Please design the load platform of a small three-wheel belt slide. Datum: its centre, x along the rail.

Under it hang two M5 wheel axles at (±20, 20), which must be located closely. At (0, -20) a 7.15 mm round spigot, 2.5 mm long, enters from below and must turn to adjust the third wheel. An M5 screw with a 9 mm head passes through it from above, 0.6 mm off its centre. Leave places for two such spigots at (±20, -20), for a later four-wheel version. A belt anchor sits against the underside, held by M3 screws from above at (±27.5, -23). Beneath (±10, -20) it leaves only 2.5 mm free.

The 20 mm wide rail passes 2.5 mm beneath the underside, so no nut fits over it. Payloads up to 20 N fix to M5 holes on a 10 mm grid. The belt pushes or pulls with up to 46 N. Stay within 75 mm square and keep it light. Volume is 300 a year, for indoor use.

The loads are small, so a flat 3 mm sheet of 6061-T6 serves, 65 mm square with 3 mm corners. That leaves 5 mm from the M3 screws to the nearest edge. It is laser cut, then tumbled and anodised.

A laser hole is not close enough for the wheels. The two axle holes are reamed to 5.1 mm, and the spigot's to 7.2 mm with a lead-in chamfer below, since it enters from there. The spigot stays 0.5 mm short of the top face, so the screw's head clamps the plate. Two more 7.2 mm holes wait for the four-wheel version.

Over the rail, a cross of five holes at 10 mm spacing is tapped M5, because no nut can be held there. Payload screws may go in 5 mm before they near the rail. Two more grid holes, at (±10, -20), are tapped M5 like the cross: the belt anchor leaves 2.5 mm beneath them, and even a thin hexagon nut is 2.7 mm high. The same 5 mm limit keeps their screws 0.5 mm off the anchor. Screws that reach through any of the grid holes stand in the way of the spanner, which comes in over the rail to adjust the third wheel, so that wheel is set before they go in. The three grid holes at y = 20 are 5.3 mm clearance.

The M3 screws pass through two of six 3.4 mm slots, 10 mm long. Two long M5 slots complete the pattern; they lie over the rail, so they take no nut. They serve for low-head screws driven from below into the payload before the platform goes on the rail; a head 1.5 mm high passes 1 mm above it. The third wheel is then set with the payload on, which must leave that wheel's screw in reach; the spanner passes between the heads in the two slots, which leave 31 mm.

The model, in build123d:

```python
"""Carriage plate."""

from build123d import *

PLATE_T = 3
PLATE_R = 3
M5_HOLE = 5.3  # ISO 273, fine
M3_SLOT_W = 3.4  # ISO 273, medium
GRID = 10  # V-slot hole grid
CARRIAGE_W = 65
WHEEL_ROW = 20  # from the rail's centre to the wheels' axles
WHEEL_BASE = 40
AXLE_HOLE = 5.1  # reamed
ECCENTRIC_HOLE = 7.2  # reamed
HOLE_CHAMFER = 0.3
LONG_SLOT_X = 20
LONG_SLOT_L = 25
SHORT_SLOT_X = 27.5
SHORT_SLOT_L = 10
SHORT_SLOT_PITCH = 20
M5 = 5
FIXED_WHEELS = [(WHEEL_BASE / 2, WHEEL_ROW), (-WHEEL_BASE / 2, WHEEL_ROW)]
SPARE_ECCENTRIC_HOLES = [(x, -y) for x, y in FIXED_WHEELS]  # for a four-wheel carriage
LOAD_HOLES = [(x, WHEEL_ROW) for x in (-GRID, 0, GRID)]
LOAD_THREADS = [(0, -GRID), (-GRID, 0), (0, 0), (GRID, 0), (0, GRID), (-GRID, -WHEEL_ROW), (GRID, -WHEEL_ROW)]  # M5, for no nut fits over the rail or the belt anchor; screws may go in 5 deep

with BuildPart() as plate:
    with BuildSketch():
        RectangleRounded(CARRIAGE_W, CARRIAGE_W, PLATE_R)
        with Locations(*LOAD_HOLES):
            Circle(M5_HOLE / 2, mode=Mode.SUBTRACT)
        with Locations(*SPARE_ECCENTRIC_HOLES):
            Circle(ECCENTRIC_HOLE / 2, mode=Mode.SUBTRACT)
        with GridLocations(2 * LONG_SLOT_X, 0, 2, 1):
            SlotOverall(LONG_SLOT_L, M5_HOLE, rotation=90, mode=Mode.SUBTRACT)
        with GridLocations(2 * SHORT_SLOT_X, SHORT_SLOT_PITCH, 2, 3):
            SlotOverall(SHORT_SLOT_L, M3_SLOT_W, rotation=90, mode=Mode.SUBTRACT)
    extrude(amount=PLATE_T)
    with Locations(*LOAD_THREADS):
        Hole(M5 / 2)
    with Locations(*[(x, y, PLATE_T) for x, y in FIXED_WHEELS]):
        CounterSinkHole(AXLE_HOLE / 2, AXLE_HOLE / 2 + HOLE_CHAMFER, counter_sink_angle=90)
    with Locations(Location((0, -WHEEL_ROW, 0), (180, 0, 0))):  # the eccentric's spigot enters from below
        CounterSinkHole(ECCENTRIC_HOLE / 2, ECCENTRIC_HOLE / 2 + HOLE_CHAMFER, counter_sink_angle=90)

result = plate.part
```
